A deck chair's seat frame has three identical cross members between its side rails. Two stand side by side at the front, where the cloth seat wraps round both and passes between them. The third ties the rails near the rear feet.

- Side rails: 22 mm thick and 40 mm deep, inner faces 446 mm apart. Pockets up to 15 mm deep may be cut in them to suit the member's ends, leaving at least 8 mm of rail above and below.
- The front pair is at 56 mm centres along the rails, with at least 12 mm clear between them for the cloth.
- Worst load: a user on the front edge puts 1,100 N on one member, spread over the 412 mm width of the cloth, up to 25 degrees off square to the rails. Proof load 1,600 N.
- The backs of the user's legs rest here.
- Outdoor use; the members also set the frame's width.
- 6,000 a year.

At mid-span the load gives 1,100 N × 60 mm = 66 N m. A beech bar 40 mm wide and 20 mm thick, lying flat along the rails, sees about 29 MPa with the load 25 degrees off square, and 42 MPa at proof. Damp beech breaks at about 65 MPa.

The 40 mm width leaves a 16 mm slot between the front pair. The 20 mm thickness leaves 10 mm of rail above and below each pocket.

With 6,000 to make, I want no joint to cut on the bar itself. It is planed stock sawn to 476 mm and nothing more. Its whole section is glued 15 mm deep into each rail and seats on the pocket's floor, so the saw stop and the pocket depth fix the frame's width. There is no shoulder, and no reduced tenon to weaken the ends. All four long edges are rounded 4 mm, for the user's legs and for the cloth that bends round them.

The model, in OpenSCAD:

```openscad
// Seat bar.

$fn = 96;

RAIL_T = 22;
BAR_W = 40;
BAR_T = 20;
EDGE_R = 4;
WIDTH = 590;
FRAME_GAP = 3;
PROP_SPAN = WIDTH - 2 * RAIL_T;
BACK_SPAN = PROP_SPAN - 2 * (RAIL_T + FRAME_GAP);
SEAT_SPAN = BACK_SPAN - 2 * (RAIL_T + FRAME_GAP);
MORTISE_DEPTH = 15;
SEAT_BAR_L = SEAT_SPAN + 2 * MORTISE_DEPTH;

module seat_bar() {
    linear_extrude(height = SEAT_BAR_L, center = true)
        offset(r = EDGE_R)
            square([BAR_W - 2 * EDGE_R, BAR_T - 2 * EDGE_R], center = true);
}

seat_bar();
```
